The water pipe of a robot's monitor ends in stainless elbows, 88.9 mm outside with a 3 mm wall, which must be removable from the swivels that they join. This part makes that joint, at three places. Each swivel face has a 70 mm bore, a recess 85 mm wide and at least 7.8 mm deep, and eight M6 threads, at least 9.5 mm deep, on a 108 mm circle starting at 22.5 degrees. Brackets on the same face begin 64 mm from the bore's axis. The joint holds 10 bar, and at the worst place the jet's recoil bends it with 340 N m. With 100 robots a year, 300 are needed.

A standard DN80 PN16 flange is 200 mm across and would run into the brackets, so this is a special one of 124 mm. It is turned from 304 and welded to the elbow.

At 10 bar the water parts the joint with 5.7 kN, or 0.7 kN a bolt. Bending adds 4 × 340 / (8 × 0.108) = 1.6 kN to the worst one. With that 2.3 kN acting 9.6 mm outside the neck, the 8 mm flange sees roughly 60 MPa.

A pilot 7.5 mm long enters the recess and carries an O-ring, so the seal doesn't depend on how hard the bolts pull. The neck continues 8 mm past the flange at the elbow's own diameter and thins to its 3 mm wall at the end, which keeps the weld off the bolted face. Inside, a cone opens from 70 mm to the elbow's 82.9 mm, without a step for the water to hit.

CAD program (build123d, mm):

```python
"""Neck flange."""

import math
from build123d import *

PIPE_WALL = 3
NECK_D = 88.9
BORE = 70
PILOT_D = 85
PILOT_L = 7.5
FLANGE_D, FLANGE_T, FLANGE_L, FLANGE_BOLT_R = 124, 8, 16, 54
CLEAR = {3: 3.4, 4: 4.5, 5: 5.5, 6: 6.6, 8: 9, 10: 11, 12: 13.5}


def outline(points, plane=Plane.XY):
    """A sketch through corners (u, v). A third number rounds that corner, or chamfers it if it is negative."""
    corners = []
    for before, point, after in zip(points[-1:] + points, points, points[1:] + points[:1]):
        here, size = Vector(*point[:2]), point[2] if len(point) > 2 else 0
        back, on = ((Vector(*p[:2]) - here).normalized() for p in (before, after))
        half = math.radians(back.get_angle(on)) / 2
        cut = size / math.tan(half) if size > 0 else -size
        crown = here + (back + on).normalized() * size * (1 / math.sin(half) - 1) if size > 0 else None
        corners.append((here + back * cut, crown, here + on * cut))
    with BuildSketch(plane) as sketch:
        with BuildLine():
            for (start, crown, end), (following, _, _) in zip(corners, corners[1:] + corners[:1]):
                if crown is not None:
                    ThreePointArc(start, crown, end)
                elif (end - start).length > 1e-6:
                    Line(start, end)
                if (following - end).length > 1e-6:
                    Line(end, following)
        make_face()
    return sketch.sketch


def section(points):
    """The half section (r, z) of a turned piece."""
    return outline(points, Plane.XZ)


def ring_groove(r, z, way=1, depth=2.35):
    """Corners of the groove for a 3 mm O-ring in a shaft of radius r, from z on."""
    return [(r, z), (r - depth, z), (r - depth, z + 4 * way), (r, z + 4 * way)]


def pilot_corners(z, way):
    """The sealed pilot of the waterway's flanges, from its shoulder at z to its end."""
    r = PILOT_D / 2 - 0.03
    return [(r, z), *ring_groove(r, z + 1.5 * way, way), (r, z + PILOT_L * way, -0.6), (BORE / 2, z + PILOT_L * way)]


with BuildPart() as flange:
    revolve(section([*pilot_corners(0, -1)[::-1], (FLANGE_D / 2, 0, -0.5), (FLANGE_D / 2, FLANGE_T, -0.5), (NECK_D / 2, FLANGE_T, 1), (NECK_D / 2, FLANGE_L), (NECK_D / 2 - PIPE_WALL, FLANGE_L), (BORE / 2, 0)]), Axis.Z)
    with PolarLocations(FLANGE_BOLT_R, 8, 22.5):
        Hole(CLEAR[6] / 2)

result = flange.part
```
